A second set of rating data has to be readable on the side of a servo motor once its top is hidden in the machine. The place is one side of a painted aluminium housing, 42 mm long along the shaft. From the shaft's height the face runs straight for 34 mm up and down before its edges round off; along the shaft it curves inward toward the rear with a radius of about 205 mm, and its last 1.2 mm are rounded. The skin may reach 100 °C and gets splashed and wiped. 12,000 motors a year carry one.

The face curves in one direction only, so a flat film can follow it without creases. I die-cut the label from self-adhesive PET, which takes print and stands 100 °C and wiping.

It measures 65 mm up and down and 33 mm along the shaft. That uses most of the 68 mm straight height and leaves about 1.5 mm at top and bottom, so no edge lies on a rounded corner where it would lift. Along the shaft 9 mm remains to share between the two ends, which keeps the label off the rear rounding.

At 0.2 mm thick the film bends easily to the 205 mm radius and does not pull itself off. The corners have a 1.5 mm radius, because a sharp corner is the first place to peel when the motor is wiped.

The part in CadQuery (millimetres):

```python
"""Side label. The spare rating label follows the rear housing's curve."""

import cadquery as cq

REAR_LEN = 42
STOCK = 0.5  # left on cast faces that are machined
REAR_FALL = 4.6
LABEL_T = 0.2
SIDE_LABEL = (65, 33)
SIDE_LABEL_R = (REAR_LEN + 2 * STOCK) ** 2 / (2 * REAR_FALL) * 1.02

outline = cq.Workplane("XY").box(SIDE_LABEL[1], SIDE_LABEL[0], 10).edges("|Z").fillet(1.5)

label = (
    cq.Workplane("XZ")
    .center(0, -SIDE_LABEL_R)
    .circle(SIDE_LABEL_R + LABEL_T)
    .circle(SIDE_LABEL_R)
    .extrude(SIDE_LABEL[0], both=True)
    .intersect(outline)
)

result = label
```
